The rotor of a tuning capacitor has to be earthed without crackle, pushed rearward on its pivot ball with about 10 N, and held by friction wherever the listener leaves it. One part should do all three.

It is fixed to the rear face of an earthed steel screen, 2 mm thick, that stands across the rotor's axis and reaches 37 mm below it. Measuring rearward from that face: the rotor's 12 mm brass hub has a groove from 1.5 to 3.5 mm, with a floor 8 mm in diameter, and the push goes on the groove's rear flank. The nearest live plate is at 5 mm and must never be touched.

The rotor turns half a turn, by hand, for the life of the set. It is lowered into place from above after this part is on the screen. Dry indoor air. 3,000 a year.

Contact, push and friction together suggest a leaf spring with a forked end. I use phosphor bronze, 0.6 mm thick and 16 mm wide, tinned for a clean contact. Two 2 mm rivets hold its root 33 mm below the axis.

It leaves the screen 28 mm below the axis, slopes rearward and ends upright in the groove, where its rear face bears on the flank at 3.5 mm. That keeps it 1.5 mm from the live plate. The fork is open at the top, so the rotor drops in; its 8.6 mm slot clears the 8 mm floor.

The root is bent 3 degrees further than it sits. As the leaf flexes, its end tips slightly forward, so it bears on the flank at the hub's lower edge, 6 mm below the axis and 22 mm above the bend. There the extra bend comes to about 1.15 mm. Stiffness is 3 × 110,000 × 0.288 / 22³ = 8.9 N/mm, so it pushes with about 10 N. Stress at the root is 10 × 22 / 0.96 = 230 MPa, which spring-temper bronze carries.

It is laser-cut and then formed, with inside radii of twice the thickness.

CAD program (FreeCAD, mm):

```python
"""Wiper. A forked leaf: it earths the rotor, presses it on the pivot ball with 10 N and so holds the setting.

Drawn as it sits, pressed forward by the rotor. It must be formed with the root bend 3 degrees greater than here, or it won't push.
"""

import math

import FreeCAD as App
import Part
from FreeCAD import Vector

SIDES = (-1, 1)
END_T = 2
SCREEN_H = 37
TRACK_D = 8
TRACK = (2.5, 4.5)  # the groove, from the middle of the screen's thickness
WIPER_W, WIPER_T, WIPER_BENDS, WIPER_RIVETS = 16, 0.6, (-28, -8), [(s * 4, -33) for s in SIDES]

root, tip = WIPER_T / 2, TRACK[1] - END_T / 2 - WIPER_T / 2
slope = math.atan2(tip - root, WIPER_BENDS[1] - WIPER_BENDS[0])
miter = WIPER_T / 2 * math.tan(slope / 2)

# corners of the bends, on the lower and the upper face of the strip
lower = [(WIPER_BENDS[0] + miter, root - WIPER_T / 2), (WIPER_BENDS[1] + miter, tip - WIPER_T / 2)]
upper = [(WIPER_BENDS[0] - miter, root + WIPER_T / 2), (WIPER_BENDS[1] - miter, tip + WIPER_T / 2)]


def bend_edges(shape, *points):
    """Selects the edges across the strip at two corners of its profile."""
    return [
        min(shape.Edges, key=lambda e: e.CenterOfMass.distanceToPoint(Vector(0, y, z)))
        for y, z in points
    ]


profile = [
    (-SCREEN_H, root - WIPER_T / 2),
    *lower,
    (3, tip - WIPER_T / 2),
    (3, tip + WIPER_T / 2),
    *reversed(upper),
    (-SCREEN_H, root + WIPER_T / 2),
]
outline = Part.makePolygon([Vector(-WIPER_W / 2, y, z) for y, z in profile + profile[:1]])
wiper = Part.Face(outline).extrude(Vector(WIPER_W, 0, 0))
wiper = wiper.makeFillet(2 * WIPER_T, bend_edges(wiper, upper[0], lower[1]))  # inside of the bends
wiper = wiper.makeFillet(3 * WIPER_T, bend_edges(wiper, lower[0], upper[1]))  # outside of the bends

slot_r = (TRACK_D + 0.6) / 2
left, right = Vector(-slot_r, 0, 0), Vector(slot_r, 0, 0)
slot_end = Part.Arc(left, Vector(0, -slot_r, 0), right).toShape()
slot_sides = Part.makePolygon([right, Vector(slot_r, 10, 0), Vector(-slot_r, 10, 0), left])
slot = Part.Face(Part.Wire([slot_end, *slot_sides.Edges])).extrude(Vector(0, 0, TRACK[1]))
rivets = [Part.makeCylinder(1.05, TRACK[1], Vector(x, y, 0)) for x, y in WIPER_RIVETS]

result = wiper.cut(slot)
for rivet in rivets:
    result = result.cut(rivet)

Part.show(result)
```
